The side wall of a printer's enclosure is a hollow plastic sheet, and this part holds its top edge under a frame beam. The sheet is nominally 16 mm thick, at most 16.6, weighs 8.4 kg, and may hang from this edge while it is lifted in. Its edge lies 4 mm below the beam's underside. It has 9 mm holes 30 mm below the beam, 850 mm to each side of the middle, for M5 sleeve nuts, and a 5 mm rivet hole between them at the same height. The beam's underside has a slot for M5 nuts, centred 27 mm in from the outer face, and the posts at either end are 1750 mm apart. The sheet must be free to grow with warmth. Eighty are needed a year, for indoor use.

One constant section can grip the sheet and screw to the beam, so this is an extrusion in 6063-T6, sawn to length, drilled and coated. It is 1748 mm long, which leaves 1 mm to the post at each end. At 1750 mm, exactly the gap between the posts, the saw's tolerance and the coat could keep it out.

The channel is 17.2 mm wide. The coat takes a little of that, and the thickest sheet keeps about 0.4 mm of play. Both lips have a 0.7 x 2.5 mm lead-in, so the sheet enters without scraping.

The outer lip is 45 mm high because the fixings lie at 30 mm; 12 mm of metal remains below the bolt holes. The sleeve nuts bear on this lip, so the hollow sheet isn't crushed. The inner lip needs only 12 mm, which covers 8 mm of sheet.

Behind it the base runs on to a depth of 36 mm as a screw flange. Its four 5.5 mm holes, 490 mm apart, sit over the slot. A 9.5 mm screw head there clears the inner lip by 1 mm.

At its height of 1754 mm the sheet isn't free to grow upward or downward. It stands on a like channel at its foot, and the rivet, which swells to fill its hole as it is set, holds it fast 1728 mm above that. Over 25 K polycarbonate grows 0.000042 per kelvin more than the aluminium frame: 1728 x 25 x 0.000042 = 1.8 mm. The sheet's designer is therefore asked to cut it to 1750 mm, 4 mm shorter at its foot, so that it hangs from this edge and grows downward. Should it be sawn 1 mm too long and sink 1 mm on to its sleeve nuts, 2 mm remain; with 3 mm cut off, only 1 mm would. The 12 mm lips at its foot still cover 6 mm of it.

CAD program (CadQuery, mm):

```python
"""Side head trim."""

import cadquery as cq

SIDES = (-1, 1)  # left, right
CLEAR = {3: 3.4, 4: 4.5, 5: 5.5, 6: 6.6, 8: 9}
SIZE = 2000
HALF = SIZE / 2
PROFILE_W = 150
PROFILE_H = 100
INNER, OPENING = HALF - PROFILE_H, HALF - PROFILE_W
TRIM_SLOT = 27
TRIM_T, TRIM_DEPTH, TRIM_WIDE, TRIM_LOW = 2, 36, 45, 12
TRIM_CHANNEL, TRIM_LEAD = 17.2, (0.7, 2.5)  # coated, it leaves the thickest sheet 0.4 of play; the lead-in of its lips
TRIM_HOLES = (-735, -245, 245, 735)
TRIM_PLAY = 2  # between the posts, both ends together: for the saw's tolerance and the coat
SIDE_W = OPENING + INNER
WALL_BOLT_AT, WALL_BOLT_DROP = SIDE_W / 2 - 25, 30
WALL_RIVET = (WALL_BOLT_DROP, 0)
WALL_RIVET_HOLE = 5
WALL_BOLTS, TRIM_SCREWS = [(WALL_BOLT_DROP, s * WALL_BOLT_AT) for s in SIDES], [(TRIM_SLOT, z) for z in TRIM_HOLES]


def trim_section(face):
    """A glazing channel with a screw flange: x runs inward from the outside, y into the opening."""
    inner, (ease, lead) = TRIM_T + TRIM_CHANNEL, TRIM_LEAD
    return [(0, 0), (TRIM_DEPTH, 0), (TRIM_DEPTH, TRIM_T), (inner + TRIM_T, TRIM_T), (inner + TRIM_T, TRIM_LOW), (inner + ease, TRIM_LOW), (inner, TRIM_LOW - lead), (inner, TRIM_T),
            (TRIM_T, TRIM_T), (TRIM_T, face - lead), (TRIM_T - ease, face), (0, face)]


def trim(length, face):
    body = cq.Workplane("XY").polyline(trim_section(face)).close().extrude(length / 2, both=True)
    screws = cq.Workplane("XZ").pushPoints(TRIM_SCREWS).circle(CLEAR[5] / 2).extrude(-TRIM_T)
    return body.cut(screws)


wall_bolts = cq.Workplane("YZ").pushPoints(WALL_BOLTS).circle(CLEAR[5] / 2).extrude(TRIM_T)
wall_rivet = cq.Workplane("YZ").pushPoints([WALL_RIVET]).circle(WALL_RIVET_HOLE / 2).extrude(TRIM_T)

result = trim(SIDE_W - TRIM_PLAY, TRIM_WIDE).cut(wall_bolts).cut(wall_rivet)
```
